The floor under a survey robot's electrics. x runs forward from mid-frame, y to the left.

- It lies on cross rails at x -265, 238 and 346, each 30 mm wide with slots for M6 nuts, and on side rails from y 305 to 335.
- Portal posts and brackets fill y beyond ±305 from x -250 to -192. Hood clamps, 40 wide at x -168 and 191, need y beyond ±316.5.
- A control box stands behind x -280.
- Corner covers hook under its side edges at y ±322, near x 257 and 347.
- M4 fixings: motor driver at (35, 0), 76 x 154; radar unit at (60, -185), 130 x 154; battery tray at (292, ±70); smaller units and the covers' feet along the front.
- M3 fixings: a board at (-45, 180), 88 x 128.
- The battery weighs 5.2 kg; its strap's M6 rods pass at (238, -78) and (346, -78).
- Leads drop through beside each unit, sealed against spray.
- Ten a year.

This is a flat plate with many holes, so one laser cut makes it. I take 3 mm 5052-H32: light, and thick enough to hold clinched nuts, so every unit is screwed down from above.

The neighbours set the outline. It is 604 mm wide at the rear, 3 mm inside the posts; 632 between the clamps, 0.5 mm short of their place on the rails; and 648 at the front, where four notches take the covers' hooks. It runs from x -279 to 390.

Six 6.6 mm holes fix it to the cross rails, and two pass the rods. The battery stands between the two front rails, over a gap of only 78 mm, so its weight hardly bends the plate.

Nineteen 20 mm holes take push-in grommets, which suit 3 mm sheet, and three of 16.3 mm take glands toward the box. Corners are rounded by 2 mm. The straight edges are broken by 0.3 mm before powder coating.

The part in CadQuery (millimetres):

```python
"""Deck."""

import cadquery as cq

X, Y, Z = cq.Vector(1, 0, 0), cq.Vector(0, 1, 0), cq.Vector(0, 0, 1)
CLEAR = {3: 3.4, 4: 4.5, 6: 6.6, 8: 9}  # clearance holes by thread
CLINCH_HOLE = 5.4
STANDOFF_HOLE = {3: 4.2, 4: 7.1}
PANEL_HOLE = 16.3
GROMMET_HOLE = 20
EDGE_BREAK = 0.3  # brushed onto the cut edges, as the plate is too long for the tumbler
BAR = 30
FRAME_L = 780
DECK_RAILS_X = (-265, 238, 346)
DECK_T, DECK_W, DECK_REAR_W, DECK_FRONT_W, DECK_STEPS_X = 3, 632, 604, 648, (-188, 214)
DECK_SCREWS = [(x, s * y) for x, y in zip(DECK_RAILS_X, (260, 230, 230)) for s in (-1, 1)]
POD_X = 302
POD_Y = 241
POD_W = 162
POD_T = 1.2
POD_FOOT = 20
POD_SCREWS = 36
POD_SCREW_Y = POD_Y - POD_W / 2 - POD_FOOT / 2 - 1
POD_HOOKS = 90
HOOK_STEM = 8
HOOK_TOE = 6
HOOK_PLAY = 0.4
BATTERY_X = (DECK_RAILS_X[1] + DECK_RAILS_X[2]) / 2
TRAY_SCREWS = 140
HOLDER_Y = -78
BATTERY_POLES_Y = (-40, 55)
BOX_X = DECK_RAILS_X[0] - BAR / 2
DECK_UNITS = {
    "Motor driver": ((35, 0), (105, 140, 40), [(x, y) for x in (-38, 38) for y in (-77, 77)],
                     [(X, (-34, 12), 6), (X, (-54, 29), 11), (X, (-14, 29), 10), (X, (14, 29), 10), (X, (54, 29), 11), (X, (34, 12), 6), (-X, (-20, 29), 9), (-X, (30, 14), 6)]),
    "Radar control unit": ((60, -185), (180, 140, 55), [(x, y) for x in (-65, 65) for y in (-77, 77)],
                           [(-X, (y, z), 14) for y, z in ((-26, 18), (52, 40), (0, 40), (26, 18), (-52, 40))]),
    "Contactor": ((292, 270), (46, 50, 42), [(-30, 0), (30, 0)], [(-Y, (-14, 28), 10), (-Y, (14, 28), 10), (-Y, (0, 14), 6)]),
    "Fuse holder": ((370, 262), (24, 56, 24), [(0, -35), (0, 35)], [(Z, (0, y), 8) for y in (-18, 0, 18)]),
    "Converter": ((292, -270), (46, 56, 30), [(-30, 0), (30, 0)], [(Y, (-8, 22), 8), (Y, (8, 22), 8)]),
    "Isolator": ((370, BATTERY_POLES_Y[1]), (34, 56, 38), [(0, -35), (0, 35)], [(Z, (0, 0), 10), (-Y, (10, 28), 10)]),
}
BOARD_AT = (-45, 180)
BOARD_HOLES = (88, 128)
GROMMETS = {"battery": (375, -20), "contactor in": (306, 178), "contactor out": (278, 178), "converter": (292, -178),
            "right motor": (168, -54), "minus": (168, -14), "plus": (168, 14), "left motor": (168, 54), "right encoder": (142, -34), "left encoder": (142, 34),
            "command": (-85, -20), "board supply": (65, 190), "contactor coil": (105, 165), "board loads": (55, 140), "harness": (-140, 187.5),
            "position": (-135, -198), "radar": (-125, -128), "odometer": (-140, -165), "radar supply": (-105, -159)}
DECK_GLANDS = {"harness": (-218, -170), "command": (-230, -210), "position": (-230, -250)}


def corners(length, width, x=0, y=0):
    return [(x + i * length / 2, y + k * width / 2) for i in (-1, 1) for k in (-1, 1)]


def unit_holes(units, *names):
    return [(units[n][0][0] + x, units[n][0][1] + y) for n in names or units for x, y in units[n][2]]


POD_HOLES = [(POD_X + k * POD_SCREWS / 2, s * POD_SCREW_Y) for s in (-1, 1) for k in (-1, 1)]
TRAY_HOLES = [(BATTERY_X, k * TRAY_SCREWS / 2) for k in (-1, 1)]
ROD_HOLES = [(x, HOLDER_Y) for x in DECK_RAILS_X[1:]]
DECK_NUTS = [*unit_holes(DECK_UNITS), *POD_HOLES, *TRAY_HOLES]
BOARD_POSTS = corners(*BOARD_HOLES, *BOARD_AT)
brushed = True

rear, front = BOX_X + 1, FRAME_L / 2
edge = [(front, DECK_FRONT_W / 2), (DECK_STEPS_X[1], DECK_FRONT_W / 2), (DECK_STEPS_X[1], DECK_W / 2), (DECK_STEPS_X[0], DECK_W / 2),
        (DECK_STEPS_X[0], DECK_REAR_W / 2), (rear, DECK_REAR_W / 2)]
deck = (
    cq.Workplane("XY", origin=(0, 0, DECK_T))
    .polyline(edge + [(x, -y) for x, y in edge[::-1]])
    .close()
    .extrude(-DECK_T)
    .edges("|Z")
    .fillet(2)
    .pushPoints([(POD_X + k * POD_HOOKS / 2 + s * HOOK_TOE / 2, s * DECK_FRONT_W / 2) for s in (-1, 1) for k in (-1, 1)])  # for the pods' hooks
    .rect(HOOK_STEM + HOOK_TOE + 4 * HOOK_PLAY, DECK_FRONT_W - 2 * POD_Y - POD_W + 2 * (POD_T + 1))
    .cutBlind(-DECK_T)
)
if brushed:
    deck = deck.faces("<Z or >Z").edges().chamfer(EDGE_BREAK)

deck = (
    deck
    .pushPoints([*DECK_SCREWS, *ROD_HOLES]).hole(CLEAR[6])
    .pushPoints(DECK_NUTS).hole(CLINCH_HOLE)
    .pushPoints(BOARD_POSTS).hole(STANDOFF_HOLE[3])
    .pushPoints(list(GROMMETS.values())).hole(GROMMET_HOLE)
    .pushPoints(list(DECK_GLANDS.values())).hole(PANEL_HOLE)
)

result = deck
```
